Users of an air-line lubricator set the oil feed by watching drops fall, through a cover that holds 1.0 MPa, proof 1.5 MPa, and comes off by hand. Heights count from the flat top of the metal boss it closes: the boss has an M16 × 1 thread from -1.2 to -6.5 mm and, above it, a groove 19.5 mm across and 1.2 mm deep for a 16 × 1.5 mm O-ring; inside, a drip tube 9.8 mm across reaches 8 mm and needs its lugs, 14.5 mm across, held down at -5 mm, with about 1 mm of oil space round it. A brass sleeve, 6.35 mm across flats from 11.8 to 15.4 mm with its corners turned down to 7 mm across, and 6.1 mm round up to 16.3 mm, must not turn under 0.1 N m, and its 3.5 mm needle leaves through a 3.5 × 1.5 mm O-ring to a knob at 19.8 mm. A filler plug limits the diameter to 21.5 mm; 200,000 a year, 5 to 50 °C.

Clear and tough under pressure points to polycarbonate, injection moulded. The wall is about 2 mm, so proof pressure gives 1.5 × 11.7/(2 × 2) = 4.4 MPa. Over the 19.5 mm groove it lifts the dome with 448 N. The M16 thread engages 3.8 mm and carries that at 448/(π × 15 × 3.8) = 2.5 MPa.

A 20.6 mm flange lands on the boss outside the groove and so fixes the O-ring's squeeze at 20%. The thread and this sealing face are formed in a one-piece mould ring that unscrews, so no seam crosses the seal. The dome's lower end reaches -5 mm and holds the drip tube's lugs down.

The top narrows to a hexagonal socket, 6.45 mm across flats, that keeps the sleeve from turning. Above it a short cone leads the needle's O-ring into a 5.9 mm gland, where it is also squeezed by 20%. Four upright fins give fingers a grip and stay inside the flange.

The model, in FreeCAD:

```python
"""Sight dome."""

import math

import FreeCAD as App
import Part
from FreeCAD import Vector

DOME_THREAD = (16, 1)
GLAND = 2.4
DOME_D, DOME_BORE, DOME_SHOULDER, DOME_NECK, DOME_NECK_Z, DOME_H = 15.5, 11.6, 9.5, 10.2, 12.5, 19.3
DOME_FLANGE, DOME_FLANGE_H, FIN_R, FIN_H, FIN_T = 20.6, 1.5, 9, 15.5, 1.3
DOME_THREAD_H = 5
DOME_LIP = 18.3
SLEEVE_AF = 6.35
HEX_Z = 11.8
HEX_TOP = 15.4
SLEEVE_TOP = 16.3
NEEDLE_D = 3.5


def outline(corners):
    """Closed wire through (point, corner radius) pairs; radius 0 leaves the corner sharp."""
    joints = []
    for i, (point, radius) in enumerate(corners):
        if not radius:
            joints.append((point, None, point))
            continue
        back = (corners[i - 1][0] - point).normalize()
        ahead = (corners[(i + 1) % len(corners)][0] - point).normalize()
        half = back.getAngle(ahead) / 2
        reach = radius / math.tan(half)
        middle = point + (back + ahead).normalize() * (radius / math.sin(half) - radius)
        joints.append((point + back * reach, middle, point + ahead * reach))
    edges = []
    for i, (start, middle, end) in enumerate(joints):
        edges.append(Part.LineSegment(joints[i - 1][2], start).toShape())
        if middle is not None:
            edges.append(Part.Arc(start, middle, end).toShape())
    return Part.Wire(edges)


def spin(*corners):
    """Revolves an outline of (diameter, height) or (diameter, height, corner radius) about the z axis."""
    wire = outline([(Vector(c[0] / 2, 0, c[1]), c[2] if len(c) == 3 else 0) for c in corners])
    return Part.Face(wire).revolve(Vector(0, 0, 0), Vector(0, 0, 1), 360)


def hexagon(apothem, radius, z):
    """Hexagon with rounded corners, one of them on +x."""
    r = apothem / math.cos(math.radians(30))
    angles = [math.radians(60 * i) for i in range(6)]
    return outline([(Vector(r * math.cos(a), r * math.sin(a), z), radius) for a in angles])


socket, socket_top, gland = SLEEVE_AF + 0.1, HEX_TOP + 0.3, NEEDLE_D + GLAND

fin = Part.Face(outline([
    (Vector(4, -FIN_T, DOME_FLANGE_H), 0),
    (Vector(FIN_R + 0.2, -FIN_T, DOME_FLANGE_H), 0),
    (Vector(FIN_R - 0.2, -FIN_T, FIN_H), 3.2),
    (Vector(4, -FIN_T, FIN_H), 0),
]))
blade = fin.extrude(Vector(0, 2 * FIN_T, 0))
foot = (FIN_T + 0.25) / 2
tip = foot - FIN_H * math.tan(math.radians(0.8))
slab = Part.Face(Part.makePolygon([
    Vector(0, -foot, 0), Vector(0, foot, 0), Vector(0, tip, FIN_H), Vector(0, -tip, FIN_H), Vector(0, -foot, 0),
])).extrude(Vector(2 * FIN_R, 0, 0))
blade = blade.common(slab)
blades = [blade.rotated(Vector(0, 0, 0), Vector(0, 0, 1), angle) for angle in (0, 90, 180, 270)]

dome = spin((0, -DOME_THREAD_H), (DOME_THREAD[0], -DOME_THREAD_H), (DOME_THREAD[0], 0), (DOME_FLANGE, 0), (DOME_FLANGE - 0.2, DOME_FLANGE_H), (DOME_D + 0.2, DOME_FLANGE_H),
            (DOME_D - 0.2, DOME_SHOULDER, 2), (DOME_NECK, DOME_NECK_Z, 1), (DOME_NECK - 0.3, DOME_H), (0, DOME_H))
dome = dome.fuse(blades).removeSplitter()
bore = spin((0, -DOME_THREAD_H), (DOME_BORE + 0.3, -DOME_THREAD_H), (DOME_BORE - 0.1, DOME_SHOULDER - 0.7), (SLEEVE_AF, HEX_Z - 0.3), (socket - 0.03, socket_top),
            (gland, SLEEVE_TOP + 0.4), (gland, DOME_LIP), (NEEDLE_D + 0.3, DOME_LIP), (NEEDLE_D + 0.25, DOME_H), (0, DOME_H))  # a cone leads the O-ring into its gland
dome = dome.cut(bore)

# the sleeve slips in and cannot turn
flare = (socket_top - DOME_SHOULDER) * math.tan(math.radians(0.6))
sleeve = Part.makeLoft([
    hexagon(socket / 2, 0.8, socket_top),
    hexagon(socket / 2 + flare, 0.8 + flare, DOME_SHOULDER),
], True, True)
dome = dome.cut(sleeve)

result = dome.removeSplitter()
Part.show(result)
```
